Background: a sheet steel connector box, 276 × 156 mm outside with 2 mm walls, hangs on the rear face of a cast robot base. This part joins the open side of the box to that face. All positions are from the middle of the opening.

Requirements:
- Leave the base's opening, 250 × 130 mm, free for wires.
- Ten M5 threads in the base: (±149, ±55), (±100, ±86), (0, ±86).
- Press a foam gasket from 4 to 2.8 mm in its groove. The foam is 9 mm wide, and its inner edge is 258 × 138 mm with 20 mm corners.
- Stay on the milled face: 163 mm to each side, 100 mm up and down, with the upper corners cut off from (±163, 74) to (±142, 100).
- IP67, hosed down.
- 1,500 needed a year.

This is a flat ring of 3 mm mild steel, laser cut and welded to the box, which is of the same steel. The joint is coated after welding.

The outside is 312 × 186 mm, which leaves 7 mm from each screw's centre to the edge. The 18 mm corners matter: square ones would stick out about 6 mm over the base's cut-off upper corners, and these stay just inside.

The window is 254 × 134 mm, 2 mm clear of the base's opening on every side, and the straight runs of foam are fully covered. At the window's 6 mm corners about 3 mm of the foam's inner edge is bare, and 6 mm stay pressed.

All ten 5.5 mm holes lie outside the foam, so no screw leads water past it.

The part in build123d (millimetres):

```python
"""Box frame."""

import math
from build123d import *

K_FACTOR = 0.38
CLEAR = {3: 3.4, 4: 4.5, 5: 5.5, 6: 6.6, 8: 9, 10: 11, 12: 13.5, 16: 18}
WINDOW_W = 250
WINDOW_H = 130
CONNECTOR_Z = 100
CONNECTOR_SCREWS = [(y, CONNECTOR_Z + z) for ys, up in (((-149, 149), 55), ((-100, 0, 100), 86)) for y in ys for z in (-up, up)]
BOX_FRAME_W = 312
BOX_FRAME_H = 186
BOX_FRAME_T = 3


def polar(r, angle, centre=(0, 0)):
    return centre[0] + r * math.cos(math.radians(angle)), centre[1] + r * math.sin(math.radians(angle))


def belted(circles, grow=0):
    """The face inside a string drawn round circles (u, v, r), which are listed anticlockwise."""
    ways = []
    for a, b in zip(circles, circles[1:] + circles[:1]):
        ways.append(math.degrees(math.atan2(b[1] - a[1], b[0] - a[0]) - math.acos((a[2] - b[2]) / math.dist(a[:2], b[:2]))))
    edges = []
    for k, (a, b) in enumerate(zip(circles, circles[1:] + circles[:1])):
        sweep = (ways[k] - ways[k - 1]) % 360
        edges.append(Edge.make_three_point_arc(*(polar(a[2] + grow, ways[k - 1] + sweep * f, a) for f in (0, 0.5, 1))))
        edges.append(Edge.make_line(polar(a[2] + grow, ways[k], a), polar(b[2] + grow, ways[k], b)))
    return Face(Wire(edges))


def oblong(length, width, radius, centre=(0, 0)):
    """The corner circles of a rounded rectangle."""
    return [(centre[0] + a * (length / 2 - radius), centre[1] + b * (width / 2 - radius), radius) for a, b in ((1, -1), (1, 1), (-1, 1), (-1, -1))]


def allowance(thickness):
    """The flat length of a right-angled bend whose inner radius is the thickness."""
    return math.pi / 2 * (1 + K_FACTOR) * thickness


def holed(face, *rows):
    """A face less rows of round holes (points, diameter)."""
    return face.cut(*(Pos(*p) * Face(Wire.make_circle(d / 2)) for points, d in rows for p in points)).face()


def folded(flat, thickness, bends=()):
    """A blank on z = 0 with its right-angled bends (where it starts, heading of the flap, 1 up or -1 down), the outermost first."""
    solid = Solid.extrude(flat, (0, 0, thickness))
    for start, heading, way in bends:
        place = Pos(*start) * Rot(0, 0, heading)
        local = place.inverse() * solid
        near, flap = local.split(Plane.YZ, Keep.BOTTOM), local.split(Plane.YZ.offset(allowance(thickness)), Keep.TOP)
        axis = Axis((0, 0, thickness / 2 + way * 1.5 * thickness), (0, -way, 0))
        knee = Solid.revolve(max(near.faces().filter_by(Plane.YZ).group_by(Axis.X)[-1], key=lambda f: f.area), 90, axis)
        solid = place * near.fuse(knee, (Pos(-allowance(thickness), 0, 0) * flap).rotate(axis, 90)).solid()
    add(solid)


def box_frame_outline():
    return holed(belted(oblong(BOX_FRAME_W, BOX_FRAME_H, 18)).cut(belted(oblong(WINDOW_W + 4, WINDOW_H + 4, 6))).face(), ([(y, z - CONNECTOR_Z) for y, z in CONNECTOR_SCREWS], CLEAR[5]))


with BuildPart() as frame:
    folded(box_frame_outline(), BOX_FRAME_T)

result = frame.part
```
